- Closes the service opening of a robot's wrist, behind which bevel gears run in grease.
- Datum: the milled face round the opening, and the opening's axis.
- Opening: 94 mm bore. The face round it is about 124 mm across.
- Threads: six M5, 11 mm deep, evenly spaced on a 107 mm circle.
- The gears stay behind the datum face; nothing in front of it limits the cap.
- No working load, but the wrist gets knocked against tables and prints, and screw heads must not catch on cables.
- Dust and splashes outside, grease inside. Fitters take it off to reach the gears.
- One for each arm, 200 a year.

A round lid with a spigot is a lathe job: turned from 6061 bar in two chuckings, then drilled. The 93.9 mm spigot, 4 mm long, centres it in the opening and covers the joint from inside.

The flange is 122 mm across and 12 mm thick at its rim, rising to 14 mm at the dome. Its screws seat 7 mm up, so their 5 mm heads end just below its surface and catch nothing. An M5 x 16 then has 9 mm of thread in the housing. The counterbores just clear the foot of the dome, which is 96 mm across.

The dome rises to 46 mm with a rounded edge. Nothing inside sets that height. It is hollowed from behind, with 7 mm left at the top and about 8 mm at the sides, thick enough for knocks. Whether the flat joint holds grease without a ring is to be tested.

CAD program (build123d, mm):

```python
"""Swing cap."""

import math
from collections import namedtuple
from build123d import *

WAYS = {"+X": Vector(1, 0, 0), "-X": Vector(-1, 0, 0), "+Y": Vector(0, 1, 0), "-Y": Vector(0, -1, 0), "+Z": Vector(0, 0, 1), "-Z": Vector(0, 0, -1)}
PITCH = {3: 0.5, 4: 0.7, 5: 0.8, 6: 1, 8: 1.25, 10: 1.5, 12: 1.75, 16: 2}
CLEARANCE = {3: 3.4, 4: 4.5, 5: 5.5, 6: 6.6, 8: 9, 10: 11, 12: 13.5, 16: 17.5, 20: 22}
Holes = namedtuple("Holes", "places d depth thread sink fit", defaults=(0, None, False))
Turned = namedtuple("Turned", "outer inner", defaults=((),))


def spot(axis, at, point=(0, 0)):
    """The point that lies at 'at' along an axis and has these two other coordinates."""
    k = "XYZ".index(axis[-1])
    return Vector(*point[:k], at, *point[k:])


def polar(radius, angle, centre=(0, 0)):
    return centre[0] + radius * math.cos(math.radians(angle)), centre[1] + radius * math.sin(math.radians(angle))


def ring(diameter, count, first=0, centre=(0, 0)):
    return [polar(diameter / 2, first + 360 * k / count, centre) for k in range(count)]


def on(side, at, points=((0, 0),)):
    """Places on a face that looks toward side."""
    return [(spot(side, at, p), WAYS[side]) for p in points]


def bolted(places, size, depth, sink=None):
    """Clearance holes, placed at the seat of the head; sink is a counterbore (diameter, height) above that seat."""
    return Holes(places, CLEARANCE[size], depth, 0, sink)


WIDE_SLIP = 0.1
SWING_OPENING = 94
CAP_BOLTS = ring(107, 6, 30)
SWING_CAP = Turned([(SWING_OPENING - WIDE_SLIP, -4, -0.5), (SWING_OPENING - WIDE_SLIP, 0), (122, 0, -1), (122, 12, 4), (96, 14), (86, 46, 8)], [(84, -4, -0.5), (72, 39)])
CAP_HOLES = bolted(on("+Z", 7, CAP_BOLTS), 5, 7, (9.5, 8))
CUT = Mode.SUBTRACT
Stroke = namedtuple("Stroke", "start end radius", defaults=(0,))  # a line, or an arc that turns left if its radius is positive


def strokes(corners):
    """The lines and arcs of a closed outline."""
    if isinstance(corners[0], Stroke):
        return list(corners)
    turns = []
    for before, corner, after in zip([corners[-1], *corners], corners, [*corners[1:], corners[0]]):
        here, size = Vector(*corner[:2]), corner[2] if len(corner) > 2 else 0
        if not size:
            turns.append(Stroke(corner[:2], corner[:2]))
            continue
        back, ahead = ((Vector(*p[:2]) - here).normalized() for p in (before, after))
        reach = size / math.tan(math.acos(back.dot(ahead)) / 2) if size > 0 else -size
        a, b = here + back * reach, here + ahead * reach
        turns.append(Stroke((a.X, a.Y), (b.X, b.Y), math.copysign(max(size, 0), ahead.cross(back).Z)))
    every = [s for a, b in zip(turns, [*turns[1:], turns[0]]) for s in (a, Stroke(a.end, b.start))]
    return [s for s in every if math.dist(s.start, s.end) > 1e-6]


def sketch(where, corners):
    with BuildSketch(where) as drawn:
        with BuildLine():
            for start, end, radius in strokes(corners):
                RadiusArc(start, end, -radius) if radius else Line(start, end)
        make_face()
    return drawn.sketch


def closed(turned):
    """The whole profile of a round piece; a bore that stops short of an end is blind."""
    outer, inner = turned
    low, high = outer[0][1], outer[-1][1]
    if not inner:
        return [(0, low), *outer, (0, high)]
    top = [] if inner[-1][1] == high else [(0, high), (0, inner[-1][1])]
    bottom = [] if inner[0][1] == low else [(0, inner[0][1]), (0, low)]
    return [*outer, *top, *inner[::-1], *bottom]


def turn(axis, profile, centre=(0, 0), mode=Mode.ADD):
    way, origin = WAYS["+" + axis], spot(axis, 0, centre)
    out = WAYS["-Y" if axis == "X" else "-X"]
    corners = [(d / 2, *rest) for d, *rest in (closed(profile) if isinstance(profile, Turned) else profile)]
    revolve(sketch(Plane(origin, out, out.cross(way)), corners), Axis(origin, way), mode=mode)


def drill(*patterns):
    """Holes, each with its thread, the drilled run-out under it and the counterbore over it."""
    cutters = []
    for holes in patterns:
        steps = [(tap_drill(holes.d), -holes.depth, -holes.thread)] if 0 < holes.thread < holes.depth else []
        steps += [(holes.d, -(holes.thread or holes.depth), 0)] + ([(holes.sink[0], 0, holes.sink[1])] if holes.sink else [])
        with BuildPart(mode=Mode.PRIVATE) as hole:
            turn("Z", Turned([(d, z) for d, *span in steps for z in span]))
        cutters += [Plane(point, z_dir=out) * hole.part for point, out in holes.places]
    add(cutters, mode=CUT)


def tap_drill(size):
    return round(size - PITCH[size] + 0.01, 1)


def turned_piece(profile, *holes):
    with BuildPart() as piece:
        turn("Z", profile)
        drill(*holes)
    return piece.part


result = turned_piece(SWING_CAP, CAP_HOLES)
```
